- The cover of a service robot's head, with screen, controls, microphones and a lidar standing through it.
- Datum: the lidar's axis and the top of the head plate.
- Lidar collar: 111 mm across, top 162 mm up. The beams start at 172 mm. There are 16, fanned from a lens 189 mm up and 34 mm out from the axis, and the lowest of such a lidar commonly dip 15°.
- Screen: visible area 218 x 124 mm, tilted 45°, its middle 157 mm ahead and 85 up. The carrier behind it needs a flat 272 mm wide, from 67 mm below that middle to 97 above. A camera looks out 88 mm above the middle.
- Rear: two 22 mm buttons (hole 22.3), 115 mm to each side, 100 up.
- Top: six microphones on a 70 mm ring, centred 103 mm to the left and 7 ahead.
- The head sits in a white shell whose rim is 47 mm up. Inside, the shell is 434 mm wide there, measured 62 mm ahead, widening 2.5° a side downward and 1.2° a side rearward. Its front is 210 mm ahead, cut open over the middle 300 mm and more so that the screen shows, and its sides end 91 mm behind.
- It is lowered over the lidar and bonded to four blocks on the head plate, which stand inside its sides 17 and 112 mm ahead, before the shell slides on from the front. 50 a year.

Everything here narrows upward, which suits both lowering the head over the lidar and drawing it from a tool. So it is one vacuum forming in ABS, 3 mm thick when formed: a band inside the shell and a blunt pyramid above it. Its surface is about twice its base, so the sheet must start at about 6 mm.

The band starts 0.5 mm above the head plate and overlaps the shell by 46 mm. It follows the shell's sides with 0.7 mm to spare, and its front and back have 1.5° of draft. About 33 mm up, a little below the rim, the front turns into the 45° screen slope. Facets join slope and sides, and the edges are rounded by 12 mm or more, so the sheet isn't drawn over a sharp corner.

The top lies 161 mm up, just below the rim of the brief's collar and clear of the lidar's level beams. On that collar it isn't clear of the lowest: a beam that dips 15° meets the top 104 mm beyond the lens, 138 mm from the axis, and the top reaches 168 mm to each side. A lower top wouldn't free them: the upper corners of the screen carrier's flat lie 154 mm up and 162 mm from the axis, where a beam from the lower edge of the 24 mm lens is down to 143 mm. So the collar's designer is asked for a collar 35 mm taller, its rim 197 mm up, which lifts the lidar and the robot's height by as much. The lens's lower edge then lies 212 mm up, and a beam from there falls 40 mm on its way to the top's corners, at most 182 mm from the axis, and passes them with 11 mm to spare. On the brief's lower collar, the head would hide the lowest beams toward the sides. The top's 113 mm hole leaves 1 mm round the collar, whose width stays. The screen's window is routed square to the slope. The camera gets a 6 mm hole, each microphone a 2 mm one, and the buttons their 22.3 mm holes in the rear face.

CAD program (CadQuery, mm):

```python
"""Head cap.

The origin lies on the floor under the middle of the robot's drive axle, not at the brief's datum: the lidar's axis is at
x = 0, y = -243 and the head plate's top at z = 985. The robot faces -y, and its left is +x.
"""

import math
import cadquery as cq

WALL = 3  # formed ABS
LEAN = 2.5  # the white shell's sides lean in, and the cap's band follows them
SLOPE = math.tan(math.radians(LEAN))
SHELL_GAP = 0.5
BODY_W = 514
BODY_Z = 185
TOWER_FRONT = -456
TOWER_R = 80
TOWER_TOP = 1032
TOWER_DRAFT, TOWER_FLUSH_Y = 1.2, -305  # the tower is the white shell; its sides open rearward, and half_width gives their place at this y
HEAD_REAR = -152
CAP_Z, CAP_TOP, CAP_HALF, CAP_FRONT, CAP_REAR, CAP_EDGE_R, CAP_CREASE_R = 985, 1146, 168, -324, -174, 12, 16
FACET_TOP, FACET_FOOT, FACET_ANGLE, FACET_BLEND_R, CAP_CORNER_R = 16, 54, 38, 60, 16  # the corner facets' width at the top and at the shell's edge
CAP_DRAFT = 1.5  # front and back of the band inside the shell
SCREEN_TILT, SCREEN_WINDOW, SCREEN_DOWN = 45, (218, 124, 4.5), 107  # the window's middle lies so far down the slope
FACE_CAMERA_UP, PINHOLE_D = 88, 6
BUTTON_HOLE = 22.3
LIDAR_Y = -243
COLLAR_HOLE = 113
MIC_AT = (103, -250)
MIC_RING = 70
MIC_HOLE = 2
REAR_BUTTON = (-115, 1085)
HANDS = (1, -1)


def half_width(z):
    """Half the body's width at height z."""
    return BODY_W / 2 - (z - BODY_Z) * SLOPE


def tower_half(y, z):
    """Half the tower's width at a place on its side."""
    return half_width(z) + (y - TOWER_FLUSH_Y) * math.tan(math.radians(TOWER_DRAFT))


CAP_FIT = WALL + SHELL_GAP
MICS = [(MIC_RING / 2 * math.cos(math.radians(a)), MIC_RING / 2 * math.sin(math.radians(a))) for a in range(0, 360, 60)]
CAP_REAR_RUN = (HEAD_REAR - CAP_FIT - CAP_REAR) / (CAP_TOP - TOWER_TOP)
SLOPE_UP = math.radians(90 - SCREEN_TILT)
SCREEN = cq.Plane(
    (0, CAP_FRONT - SCREEN_DOWN * math.cos(SLOPE_UP), CAP_TOP - SCREEN_DOWN * math.sin(SLOPE_UP)),
    (1, 0, 0),
    (0, -math.sin(SLOPE_UP), math.cos(SLOPE_UP)),
)  # x across, y up the slope, z out of the head
TOP = cq.Plane((0, 0, CAP_TOP), (1, 0, 0), (0, 0, 1))
REAR = cq.Plane((0, CAP_REAR + (CAP_TOP - REAR_BUTTON[1]) * CAP_REAR_RUN, REAR_BUTTON[1]), (-1, 0, 0), (0, 1, CAP_REAR_RUN))


def shell_holes(plane, points, diameter):
    """Plugs that cut the drilled holes of a formed shell."""
    return cq.Workplane(plane).pushPoints(points).circle(diameter / 2).extrude(WALL + 1, both=True)


def head_section(z, corners):
    """A level section of the head from its corners (x, y, radius) on the +x side, front first."""
    points = [(x, y, z) for x, y, _ in corners] + [(-x, y, z) for x, y, _ in reversed(corners)]
    section = cq.Face.makeFromWires(cq.Wire.makePolygon(points, close=True))
    for x, y, radius in corners:
        section = section.fillet2D(radius, [v for v in section.Vertices() if math.hypot(abs(v.X) - x, v.Y - y) < 0.01])
    return section.outerWire()


def cap_body(inset=0.0, below=0.0):
    """The head: a band that fits inside the front shell, and above it a frustum whose front is the screen's slope."""
    low = CAP_Z - below
    side_run = (half_width(TOWER_TOP) - CAP_FIT - CAP_HALF) / (CAP_TOP - TOWER_TOP)
    front_run = math.tan(math.radians(SCREEN_TILT))
    facet_run, turn = (FACET_FOOT - FACET_TOP) / (CAP_TOP - TOWER_TOP), math.radians(FACET_ANGLE)
    facet_lean = (side_run - facet_run) * math.sin(turn) + front_run * math.cos(turn)

    def frustum(z):
        down = CAP_TOP - z
        side_in, front_in, facet_in = (inset * math.hypot(1, run) for run in (side_run, front_run, facet_lean))
        half, front = CAP_HALF + down * side_run - side_in, CAP_FRONT - down * front_run + front_in
        facet = FACET_TOP + down * facet_run - side_in + (facet_in - front_in * math.cos(turn)) / math.sin(turn)
        blend = CAP_CORNER_R + (FACET_BLEND_R - CAP_CORNER_R) * down / (CAP_TOP - TOWER_TOP)
        return head_section(z, [(half - facet, front, CAP_CORNER_R - inset), (half, front + facet * math.tan(turn), blend - inset),
                                (half, CAP_REAR + down * CAP_REAR_RUN - inset * math.hypot(1, CAP_REAR_RUN), CAP_CORNER_R - inset)])

    def band(z):
        lean = inset + (z - CAP_Z) * math.tan(math.radians(CAP_DRAFT))
        ends = ((TOWER_FRONT + CAP_FIT + lean, TOWER_R - CAP_FIT), (HEAD_REAR - CAP_FIT - lean, CAP_CORNER_R))
        return head_section(z, [(tower_half(y, z) - CAP_FIT - inset, y, radius - inset) for y, radius in ends])

    def in_crease(edge):
        box = edge.BoundingBox()
        return low + 1 < box.zmin and box.zmax < TOWER_TOP + 25

    return (
        cq.Workplane(obj=cq.Solid.makeLoft([frustum(low - 5), frustum(CAP_TOP - inset)], True))
        .intersect(cq.Workplane(obj=cq.Solid.makeLoft([band(low), band(CAP_TOP + 5)], True)))
        .edges().filter(in_crease).fillet(CAP_CREASE_R - inset)
        .faces(">Z").edges().fillet(CAP_EDGE_R - inset)
    )


window_w, window_h, window_r = SCREEN_WINDOW
window = (
    cq.Workplane(SCREEN)
    .workplane(offset=1)
    .placeSketch(cq.Sketch().rect(window_w, window_h).vertices().fillet(window_r))
    .extrude(-WALL - 2)
)

cap = (
    cap_body(0, -SHELL_GAP)
    .cut(cap_body(WALL, 5))
    .cut(window)
    .cut(shell_holes(TOP, [(0, LIDAR_Y)], COLLAR_HOLE))
    .cut(shell_holes(REAR, [(h * REAR_BUTTON[0], 0) for h in HANDS], BUTTON_HOLE))
    .cut(shell_holes(SCREEN, [(0, FACE_CAMERA_UP)], PINHOLE_D))
    .cut(shell_holes(TOP, [(MIC_AT[0] + x, MIC_AT[1] + y) for x, y in MICS], MIC_HOLE))
)

result = cap
```
